- Hose connection on the suction duct of a sack gripper.
- Datum: the duct's flat top face, 63 mm wide between its rounded edges. The duct is weldable aluminium with a 3.2 mm wall and a 50.2 mm hole.
- Hose: a soft end cuff for a 50 mm tail, 32 mm long, held by a worm-drive clip.
- Air way: 44 mm, as in the rest of the duct.
- Load: the hose tugs with up to 150 N in any direction as the gripper moves; the clip squeezes.
- Must be airtight at 350 mbar below the air outside, and must not cut the cuff when the hose is changed.
- 1,000 a year.

Hose and air way fix the two diameters, 50 outside and 44 inside. That leaves a 3 mm wall, stiff enough under the clip. A 150 N tug at the tip bends the neck with only about 1.2 MPa.

What remains is how it sits on the duct. A 3 mm long pilot drops into the 50.2 mm hole and centres the spigot without standing out into the air stream. Above it, a collar 56 mm across and 5 thick rests on the duct's face and gives a TIG seam a solid edge all round; it stays within the 63 mm flat. The seam seals and holds, so no gasket or screws are needed.

The neck rises to 44 mm. That is 39 mm above the collar: 32 for the cuff and 7 to spare for the seam. A slim taper at the tip leads the cuff on.

It is turned from thick 6061 tube, which wastes less than solid bar, and tumbled so that no edge cuts the cuff.

The model, in FreeCAD:

```python
"""Spigot."""

import FreeCAD as App
import Part
from FreeCAD import Vector

HOSE_TAIL = 50
AIR_WAY = 44
SPIGOT = (56, HOSE_TAIL, 44)  # collar, neck, height
SPIGOT_PROFILE = [(SPIGOT[1] / 2 - 1, SPIGOT[2]), (SPIGOT[1] / 2, SPIGOT[2] - 3), (SPIGOT[1] / 2, 5), (SPIGOT[0] / 2, 5), (SPIGOT[0] / 2, 0), (SPIGOT[1] / 2, 0), (SPIGOT[1] / 2, -3)]

points = [Vector(x, 0, z) for x, z in SPIGOT_PROFILE[::-1]]
points += [Vector(AIR_WAY / 2, 0, SPIGOT[2]), Vector(AIR_WAY / 2, 0, SPIGOT_PROFILE[-1][1])]
profile = Part.Face(Part.makePolygon(points + points[:1]))
spigot = profile.revolve(Vector(0, 0, 0), Vector(0, 0, 1), 360)

result = spigot
Part.show(result)
```
